The last gear of a joint drive swings only 48° each way, so it needn't be a full wheel. Its torque reaches 9 N m at the current limit, and the drive reverses constantly.

Take the pivot axis as datum, with x toward the mating pinion when the joint is straight.
- Pinion: module 1, 15 teeth, shift +0.3, 20°, at x = 30. Its teeth run from height 8 to 14. The ratio is 3 to 1.
- Carrier: an aluminium shelf with its underside at height 13.5, 4 mm thick. It has holes for two 3 mm dowels at x = 15.5, y = ±5.5, and for an M3 screw from above at x = 16, y = 0.
- The carrier's body fills x up to 12, to 9 mm either side.

Lithium grease, dry hull. It must come off when worn. 120 a year.

A ratio of 3 on 15 teeth means 45 teeth, and 30 mm between centres then asks for a shift of −0.3. I keep ±60° of that wheel: 48° of swing and 12°, one and a half teeth, to spare at each end.

Peak force is 9 / 0.0225 = 400 N. On a 5 mm face that is about 220 MPa at the tooth root, too much for soft steel that reverses all day. So it is 16MnCr5, case-hardened. The blank is milled, with its holes reamed in the same set-up, then hobbed while located on those holes, so the teeth run true to the dowels.

The dowels carry the load and the screw only clamps. At the end of the swing one dowel sees about 800 N, or 113 MPa in shear. The screw's thread is in the sector, so nothing stands below it. The back is cut at x = 12.5, clear of the carrier's body.

CAD program (OpenSCAD, mm):

```openscad
// Sector. The pivot axis is x = y = 0; z = 0 is the underside, which lies at height 8.5 in the joint.

$fn = 96;

SECTOR = [1, 45, -0.3];  // module, teeth, shift
BACKLASH = 0.04;
SECTOR_T = 5;
SECTOR_HALF_ANGLE = 60;
SECTOR_HORN = 10;
SECTOR_BACK = 12.5;
SECTOR_DOWELS = [[15.5, -5.5], [15.5, 5.5]];
SECTOR_SCREW = [16, 0];
DOWEL_D = 3;
FORK_HALF = 9;

function polar(radius, angle) = radius * [cos(angle), sin(angle)];

// Points of the arc from a through b to c, both ends included.
function arc_through(a, b, c, steps = 8) =
    let (
        u = b - a,
        v = c - a,
        centre = a + [v.y * (u * u) - u.y * (v * v), u.x * (v * v) - v.x * (u * u)] / (2 * cross(u, v)),
        p = a - centre,
        q = c - centre,
        start = atan2(p.y, p.x),
        sweep = atan2(cross(p, q), p * q)
    )
    [for (i = [0:steps]) centre + polar(norm(p), start + sweep * i / steps)];

// Points between the ends of an arc about the origin.
function arc_between(radius, from, to, steps = 4) =
    [for (i = [1:steps - 1]) polar(radius, from + (to - from) * i / steps)];

function tip_radius(gear) = gear[0] * (gear[1] / 2 + 1 + gear[2]);

// The involute function, in degrees.
function involute(angle) = tan(angle) * 180 / PI - angle;

// Involute spur teeth at 20 degrees, one of them on +x.
module gear_outline(gear) {
    teeth = gear[1];
    pressure = 20;
    pitch = gear[0] * teeth / 2;
    tip = tip_radius(gear);
    base = pitch * cos(pressure);
    root = tip - 2.25 * gear[0];
    thick = gear[0] * (PI / 2 + 2 * gear[2] * tan(pressure)) - BACKLASH;
    step = 360 / teeth;
    mid = (root + tip) / 2;

    function half(r) = thick / (2 * pitch) * 180 / PI + involute(pressure) - involute(acos(min(base / r, 1)));

    half_root = half(root);
    half_mid = half(mid);
    half_tip = half(tip);

    tooth = concat(
        arc_through(polar(root, -half_root), polar(mid, -half_mid), polar(tip, -half_tip)),
        arc_between(tip, -half_tip, half_tip),
        arc_through(polar(tip, half_tip), polar(mid, half_mid), polar(root, half_root)),
        arc_between(root, half_root, step - half_root)
    );

    polygon([
        for (k = [0:teeth - 1], p = tooth)
            [p.x * cos(k * step) - p.y * sin(k * step), p.x * sin(k * step) + p.y * cos(k * step)]
    ]);
}

// The sector before its teeth are cut.
module sector_blank(radius) {
    corner = SECTOR_HORN * tan(SECTOR_HALF_ANGLE);
    polygon(concat(
        [[SECTOR_HORN, corner], [SECTOR_BACK, FORK_HALF], [SECTOR_BACK, -FORK_HALF], [SECTOR_HORN, -corner]],
        [for (i = [0:40]) polar(radius, SECTOR_HALF_ANGLE * (i / 20 - 1))]
    ));
}

linear_extrude(height = SECTOR_T)
    difference() {
        intersection() {
            gear_outline(SECTOR);
            sector_blank(tip_radius(SECTOR) + 1);
        }
        for (p = SECTOR_DOWELS)
            translate(p) circle(d = DOWEL_D + 0.02);
        translate(SECTOR_SCREW) circle(d = 3);
    }
```
